Inside a robot joint, a frameless motor sits behind a reducer. We need its casing, 600 a year. The axis is the datum; z starts at the reducer's rear face.

The reducer has a pilot, 115 mm across and 2 high, and four M6 threads on a 132 mm circle, 14 deep. The stator is 115 mm across and runs from z 12 to 62. Its winding heads are 109.4 mm across and end at 68.5. It is glued in and brings 12 N m at peak.

The rotor's rear bearing, 50 x 65 x 7, is glued in from z 73 to 80. A brake, 96 mm across, stands on the end at z 80 with three M3 screws on an 89 mm circle. Around it a cover 148 mm across, bored 120, centres on your piece at z 78, with four M4 screws on a 131 mm circle. The cover has four notches, 24 mm wide, which clear the heads of the M6 screws; its M4 screws sit 62° anticlockwise from those, seen from the cover. Three motor cores, 5.1 mm thick, leave beside the brake and through one of the notches.

The drive slides through a 175 mm bore. Motor heat must reach the reducer.

Rotor and stator stay concentric only if reducer, stator and bearing share one axis, so this is a turned part. Hollow bar in 6061-T6 saves boring out the middle and carries the motor's heat well.

One bore of 115.04 mm fits over the reducer's pilot and takes the stator, so nothing lies between the two to add error. It ends in a shoulder at z 62. Beyond it the bore is 110.6 mm and clears the windings by 0.6 mm all round. The glue joint sees only 12,000/(57.5 × π × 115 × 50) = 0.01 MPa.

The outside is 148 mm, flush with the cover. That leaves a 16 mm wall, in which the long M6 screws run with about 5 mm of metal on either side.

The 9 mm end wall holds the bearing against a small lip, and has the M3 threads and three 6 mm holes for the cores. A pilot 2 mm high centres the cover.

CAD program (build123d, mm):

```python
"""Large motor casing. Here z starts at the joint's output end, so the reducer's rear face lies at z = 96; the carrier is the cover round the brake."""

import math
from dataclasses import dataclass
from functools import cache
from build123d import *

PITCH = {3: 0.5, 4: 0.7, 5: 0.8, 6: 1, 8: 1.25, 10: 1.5, 12: 1.75, 16: 2}
CORE = {3: 2.5, 4: 3.3, 5: 4.2, 6: 5, 8: 6.8, 10: 8.5, 12: 10.2, 16: 14}
CLEAR = {3: 3.4, 4: 4.5, 5: 5.5, 6: 6.6, 8: 9, 10: 11, 12: 13.5}


def circle_of(radius, count, start=0.0):
    """Points evenly spaced round a circle."""
    turns = [math.radians(start + 360 * k / count) for k in range(count)]
    return [(radius * math.cos(a), radius * math.sin(a)) for a in turns]


@dataclass(frozen=True)
class Reducer:
    """Hollow reducer unit with its own output bearing and seals"""
    flange: float
    flange_t: float
    flange_pcd: float
    flange_m: int
    flange_screw: int
    screws: int
    body: float
    depth: float
    nose: float
    output: float
    output_pcd: float
    output_m: int
    output_screw: int
    input: float
    input_pcd: float
    input_m: int
    input_screw: int
    bore: float


@dataclass(frozen=True)
class Motor:
    """Frameless torque motor"""
    outside: float
    stack: float
    gap: float
    bore: float
    coil: float
    rim: float
    slots: int
    poles: int


@dataclass(frozen=True)
class Bridge:
    """A power board's tongue, which lies in the housing's bulge, and its sockets"""
    length: float
    width: float
    corner: float
    power_in: tuple
    power_out: tuple
    plug_x: float  # the motor's three-pole plug
    plug_pitch: float
    holes: tuple = ()


HEAVY = Bridge(length=102, width=84, corner=12, power_in=(-95, -11), power_out=(-95, 11), plug_x=-81, plug_pitch=12, holes=((-70, -37), (-70, 37)))


@dataclass(frozen=True)
class Size:
    """A joint along z: its output end at z = 0, the side branch toward +x and the bulge toward -x."""
    name: str
    radius: float  # round neck
    bulge: float  # centre of the bulge from the axis
    nose: float  # radius of the bulge
    height: float  # over the cap
    centre: float  # height of the branch's axis
    branch: float  # end of the branch from the axis
    step: float  # underside of the bulge
    high: float  # cap's rim on the branch side
    low: float  # cap's rim on the bulge
    edge: float  # rounding of the cap
    wall: float
    mouth: float  # radius that takes the reducer's flange
    socket: float  # radius that takes the next link's spigot
    spigot: float  # length of the spigot, and width of the band
    spigot_bore: float  # radius
    radial_m: int  # screws under the band
    radial_screw: int
    pin: float  # clocking pin
    pin_l: float
    face: float  # height of the reducer's output face
    seal: tuple  # lip seal: bore, outside, width
    reducer: Reducer
    motor: Motor
    hub: float  # the magnets' seat, from the foot of the stack
    casing: float  # motor casing
    casing_pcd: float
    casing_m: int
    casing_screw: int
    journal: tuple  # rotor's bearing: bore, outside
    shaft_bore: float
    brake: tuple  # outside, height
    tube: tuple  # outside, bore
    steady: tuple  # tube's bearing: bore, outside
    encoder: float  # rings' outside
    lead: float  # outside of each of the motor's three fine-stranded cores, here 10 mm2 in thin-wall FEP
    lead_hole: float
    bridge: Bridge

    branch_r = property(lambda s: s.radius - 2)
    band_r = property(lambda s: s.branch_r - BAND_T)
    tip = property(lambda s: s.bulge + s.nose)
    ramp = property(lambda s: (round(-0.55 * s.radius), round(0.45 * s.radius)))
    seat = property(lambda s: s.face + s.reducer.nose)
    rear = property(lambda s: s.seat + s.reducer.depth)
    stack_z = property(lambda s: s.rear + 12)
    hub_top = property(lambda s: s.stack_z + s.hub)
    bearing_z = property(lambda s: s.stack_z + s.motor.stack + 11)
    casing_top = property(lambda s: s.bearing_z + BEARING_W)
    land = property(lambda s: s.casing_top - PILOT)  # the carrier stands here, round the casing's pilot
    pilot_r = property(lambda s: s.casing_pcd / 2 - 6)
    carrier_z = property(lambda s: s.casing_top + s.brake[1] + RING_ROOM)
    carrier_top = property(lambda s: s.carrier_z + CARRIER_T)
    notch_r = property(lambda s: s.brake[0] / 2 + 2)
    cooled = property(lambda s: s.bridge is HEAVY)  # a heat spreader lies under the bridge
    power_z = property(lambda s: s.carrier_top + BOARD_POST)
    control_z = property(lambda s: s.power_z + BOARD_T + BOARD_POST)
    lead_r = property(lambda s: (s.brake[0] + s.lead) / 2 + 1)
    pin_depth = property(lambda s: s.pin_l + 1 - (s.band_r - s.socket))
    seal_floor = property(lambda s: SEAL_Z + s.seal[2])
    union_z = property(lambda s: s.control_z - UNION_L - 3)
    post_top = property(lambda s: s.height - CAP_WALL - CAP_BOSS)

    @property
    def posts(s):
        """The cap's three posts: x, y and the height of the rim there."""
        side = (s.radius - POST_INSET) * math.cos(math.radians(45))
        return [(POST_INSET - s.tip, 0, s.low), (side, side, s.high), (side, -side, s.high)]


LARGE = Size("Large", radius=112, bulge=70, nose=84, height=315, centre=137, branch=143, step=64, high=254, low=189, edge=12, wall=6,
             mouth=107.5, socket=98, spigot=22, spigot_bore=82, radial_m=8, radial_screw=25, pin=6, pin_l=20, face=14, seal=(200, 216, 7),
             reducer=Reducer(flange=214, flange_t=18, flange_pcd=198, flange_m=8, flange_screw=35, screws=12, body=175, depth=48, nose=34, output=148,
                             output_pcd=118, output_m=10, output_screw=30, input=72, input_pcd=62, input_m=4, input_screw=50, bore=46),
             motor=Motor(outside=115, stack=50, gap=87, bore=72, coil=6.5, rim=2.8, slots=24, poles=28), hub=37,
             casing=148, casing_pcd=132, casing_m=6, casing_screw=90, journal=(50, 65), shaft_bore=42, brake=(96, 22),
             tube=(38, 32), steady=(35, 47), encoder=64, lead=5.1, lead_hole=6, bridge=HEAVY)
SLIP = 0.04
BOND = 0.04  # room for retaining compound
LEAD_IN = 0.5
PILOT = 2  # depth of the pilots of reducer and motor casing
SEAL_Z = 2.5
BAND_T = 2
CAP_WALL = 3
CAP_BOSS = 3
POST_INSET = 14
POST_THREAD = 9.5
BEARING_W = 7
CARRIER_T = 10
CARRIER_SCREW_ANGLE = 62
RING_ROOM = 12
UNION_L = 37
BOARD_T = 1.6
BOARD_POST = 12
DOWN = (Align.CENTER, Align.CENTER, Align.MAX)
CUT = Mode.SUBTRACT


def level(z):
    return Plane.XY.offset(z)


def holes(plane, points, d, depth):
    with Locations(*[plane.location * Pos(x, y) for x, y in points]):
        Cylinder(d / 2, depth, align=DOWN, mode=CUT)


def tapped(plane, points, m, depth):
    """Blind threads, with the tap drill's hole three pitches deeper."""
    holes(plane, points, m, depth)
    holes(plane, points, CORE[m], depth + 3 * PITCH[m])


def outline(*points, plane=Plane.XZ):
    with BuildSketch(plane) as sketch:
        with BuildLine():
            Polyline(*points, close=True)
        make_face()
    return sketch.sketch


def turned(*points, mode=Mode.ADD):
    """Revolves an outline of (radius, z) about the z axis."""
    revolve(outline(*points), Axis.Z, mode=mode)


def casing_holes(s):
    return circle_of(s.casing_pcd / 2, 4)


def carrier_holes(s):
    return circle_of((s.casing_pcd - 1) / 2, 4, CARRIER_SCREW_ANGLE)


def brake_holes(s):
    return circle_of(s.brake[0] / 2 - 3.5, 3)


def lead_holes(s):
    """The motor's cores leave along the axis, inside the casing's outline, so that they pass the housing's bore."""
    pitch = math.degrees((s.lead_hole + 2) / s.lead_r)
    return [circle_of(s.lead_r, 1, 90 + k * pitch)[0] for k in (-1, 0, 1)]


def motor_casing_section(s):
    r, seat, coil, outer = s.casing / 2, (s.motor.outside + BOND) / 2, s.motor.outside / 2 - s.motor.rim + 0.6, (s.journal[1] + BOND) / 2
    shoulder, wall, pilot = s.stack_z + s.motor.stack, s.bearing_z - 2, s.pilot_r - SLIP / 2
    return [(seat + LEAD_IN, s.rear), (r - LEAD_IN, s.rear), (r, s.rear + LEAD_IN), (r, s.land - LEAD_IN), (r - LEAD_IN, s.land), (pilot, s.land),
            (pilot, s.casing_top - 0.3), (pilot - 0.3, s.casing_top), (outer + 0.3, s.casing_top), (outer, s.casing_top - 0.3), (outer, s.bearing_z),
            (outer - 1.5, s.bearing_z), (outer - 1.5, wall), (coil, wall), (coil, shoulder), (seat, shoulder), (seat, s.rear + LEAD_IN)]


@cache
def make_motor_casing(s):
    with BuildPart() as casing:
        turned(*motor_casing_section(s))
        holes(level(s.land), casing_holes(s), CLEAR[s.casing_m], s.land - s.rear)
        tapped(level(s.land), carrier_holes(s), 4, POST_THREAD)
        holes(level(s.casing_top), brake_holes(s), 3, BEARING_W + 2)
        holes(level(s.casing_top), lead_holes(s), s.lead_hole, BEARING_W + 2)
    return casing.part


result = make_motor_casing(LARGE)
```
